- Catches a robot's lift at the bottom of its travel if drive and brake let go.
- Datum: the tool shaft's axis and the top of the fixed lift base.
- The shaft, Ø25, hangs from the moving plate and carries the load, so the catch should be in its line.
- The plate's flat underside has a Ø33 hole round the shaft. At the end of the working stroke it is 30.3 mm above the base; first touch is wanted 2 mm lower.
- After the touch, the plate may sink at most 8 mm before metal meets.
- A fixed cap begins 27.5 mm from the axis and stands 4.5 mm above the base. The base may be recessed by up to 6 mm.
- Energy: 13 kg, load and moving parts together, falling 202 mm, 26 J.
- It must not fall out; 150 a year.

Twenty-six joules in less than 8 mm means a mean force above 3 kN, too much for a soft rubber ring of this size. Polyurethane of 95 Shore A takes it. A ring round the shaft keeps the blow in the load's line, so the load itself doesn't tilt the plate.

The ring is 48 mm outside and 32 inside, about 1,000 mm² of section. It stands 28.3 mm above the base and 5.7 mm in it, 34 mm in all. I expect it to give 7 to 8 mm, over a fifth of its length, with a peak of 7 to 8 kN; that is close to the limit and is to be tested by a drop.

Squeezed that far, the ring keeps its volume and widens as a whole by about an eighth: at mid-height its outside moves out by about 3 mm, and its bore by about 2 mm, away from the shaft. There are 3.5 mm to the cap, which is only 4.5 mm high and so stands beside the ring's foot, where the seat holds it in and it swells less. Within the seat the wall can only grow inward, by less than 2 mm of the 3.5 mm to the shaft.

It is turned from tube, with its edges broken by 0.5 mm, and pressed into a slightly smaller seat, which holds it without screws.

CAD program (CadQuery, mm):

```python
"""Lift buffer. z = 0 is its lower face, in the seat, 5.7 mm below the top of the lift base; z points up along the tool shaft's axis."""

import cadquery as cq

LEAD_IN = 0.5
BUFFER_D = 48
BUFFER_BORE = 32
BUFFER_LENGTH = 34

buffer = (
    cq.Workplane("XY")
    .circle(BUFFER_D / 2)
    .circle(BUFFER_BORE / 2)
    .extrude(BUFFER_LENGTH)
    .edges("%CIRCLE")
    .chamfer(LEAD_IN)
)

result = buffer
```
